This part hangs a truck's steered drive unit in its frame. With the steering axis as datum, x along the truck and y across, it rests on two ledges at y = 130 to 150 and -130 to -150, each 220 long, between side plates 300 apart. Below it sits a slewing bearing's inner ring: 200 outside, 168 bore, eight M8 threads on a 184 circle. A steering gear motor (flange 78 square, spigot 40, four M5 at ±33) stands on it at x = 104, y = 104, and an encoder (spigot 40, four M4 at ±26) at x = -104, y = 104. Their pinions mesh with a gear on the bearing at 147 centres. The traction motor, 163 across its corners, must lift out through the middle. Two steering stops, 20 square and 22 high, are welded under the plate at x = ±127, y = 40, facing the axis. The wheel pushes up with 8 kN and steering peaks at 450 N m. Yearly need: 200.

Everything here hangs on position: three spigots set the mesh of two pinions with one gear. I laser cut a 15 mm S355 plate with the pilot holes undersize, weld the two steering stops under it, and only then cut all three pilots on the mill in one set-up, so that the welds can't pull them out of place. These are the two 40 mm bores and a 200 mm recess, 2 deep, for the bearing ring.

The plate is 290 x 297. That leaves 1.5 mm to each side plate and just covers the gear motor's flange, which reaches 143 from the axis. The middle hole is 167, so the motor passes with 2 mm all round.

Each ledge takes four M8 screws, at x = ±20 and ±56. The outer ones stay clear of the gear motor's flange. Each ledge carries 4 kN at 54 mm from the bearing's nearest screws, or 216 N m. Across the section left between the holes that makes under 30 MPa, so the plate is chosen for stiffness. It is powder coated, with the three pilots and the threads masked: the spigots have only 0.05 mm of play, and the coat would take more than that.

The part in OpenSCAD (millimetres):

```openscad
// Carrier.

$fn = 96;

MODULE = 2;
RING_TEETH = 126;
PINION_TEETH = 21;
GEAR_CENTRES = MODULE * (RING_TEETH + PINION_TEETH) / 2;
PINION_ANGLE = 45;
ENCODER_ANGLE = 135;
SLEW_RACE = 200;
SLEW_SUNK = 2;
INNER_PCD = 184;
PILOT_D = 40;
CARRIER_T = 15;
CARRIER_SIZE = [290, 297];
CARRIER_HOLE = 167;
REDUCER_HOLES = [for (x = [33, -33], y = [33, -33]) [x, y]];
CARRIER_SCREW_X = [-56, -20, 20, 56];
CARRIER_SCREW_Y = 139;
STEER_ENCODER_HOLES = [for (x = [26, -26], y = [26, -26]) [x, y]];
CLEAR_8 = 9;
eps = 0.01;

function polar(r, angle) = [r * cos(angle), r * sin(angle)];

function circle_of(pcd, count, start = 0) =
    [for (k = [0 : count - 1]) polar(pcd / 2, start + 360 * k / count)];

module pad(size, r) {
    offset(r = r)
        square([size[0] - 2 * r, size[1] - 2 * r], center = true);
}

module holes(d, spots) {
    for (p = spots)
        translate(p)
            circle(d = d);
}

PINION_AT = polar(GEAR_CENTRES, PINION_ANGLE);
ENCODER_AT = polar(GEAR_CENTRES, ENCODER_ANGLE);
CARRIER_BOLTS = [for (s = [-1, 1], x = CARRIER_SCREW_X) [x, s * CARRIER_SCREW_Y]];
INNER_SCREWS = circle_of(INNER_PCD, 8, 22.5);

module carrier_blank() {
    linear_extrude(CARRIER_T)
        difference() {
            pad(CARRIER_SIZE, 8);
            circle(d = CARRIER_HOLE, $fn = 360);
            holes(PILOT_D, [PINION_AT, ENCODER_AT]);
            holes(CLEAR_8, concat(INNER_SCREWS, CARRIER_BOLTS));
            translate(PINION_AT) holes(5, REDUCER_HOLES);
            translate(ENCODER_AT) holes(4, STEER_ENCODER_HOLES);
        }
}

module carrier() {
    difference() {
        carrier_blank();
        translate([0, 0, -eps])
            cylinder(d = SLEW_RACE, h = SLEW_SUNK + eps, $fn = 360);
    }
}

carrier();
```
